A lifting unit is built on the bench and then lowered into a welded robot frame. Please design the piece that carries it at each of four points; the points lie on a 190 by 124 mm rectangle.

Take the top of the frame's 8 mm steel base plate as zero. The underside of the unit's bed comes at 70 mm. The bed is 19 mm thick and has 9 mm holes for M8 × 35 screws, put in from above. Welding will leave the four seats at slightly different heights, and the bed must not be bent when it is screwed down; ring shims of 8 by 14 mm, 0.1 to 1 mm thick, are available.

With an off-centre load and the robot braking, one point sees up to 2.5 kN down, 1.1 kN up and 75 N sideways. 400 pieces a year.

The load is small for steel: 2.5 kN on a 22 mm round with an M8 hole is under 8 MPa. The diameter gives the 14 mm shim a full seat and leaves room for a weld all round the foot.

The piece is turned from S235 bar, which welds readily to the base plate. It is 69.5 mm long, so a 0.5 mm shim brings the bed to 70 mm, and thinner or thicker shims correct each seat after welding. Facing and tapping are done before welding, while the piece is still easy to hold.

The M8 thread is 20 mm deep in a 24 mm hole. The screw reaches 15.5 mm into it, almost two diameters, so it never bottoms. The foot has a 1 mm chamfer and the top 0.5 mm.

CAD program (CadQuery, mm):

```python
"""Bed pillar, with its foot on z = 0, the top of the base plate; BASE_Z and BED_Z are heights above the floor."""

import cadquery as cq

BASE_Z = 40
BED_Z = 110
PILLAR_D = 22
BED_SHIM = 0.5

PILLAR_THREAD = 20
PILLAR_H = BED_Z - BED_SHIM - BASE_Z

pillar = (
    cq.Workplane("XY")
    .circle(PILLAR_D / 2)
    .extrude(PILLAR_H)
    .faces("<Z")
    .chamfer(1)
    .faces(">Z")
    .chamfer(0.5)
    .faces(">Z")
    .workplane()
    .hole(8, PILLAR_THREAD)
    .faces(">Z")
    .workplane()
    .hole(6.8, PILLAR_THREAD + 4)
)

result = pillar
```
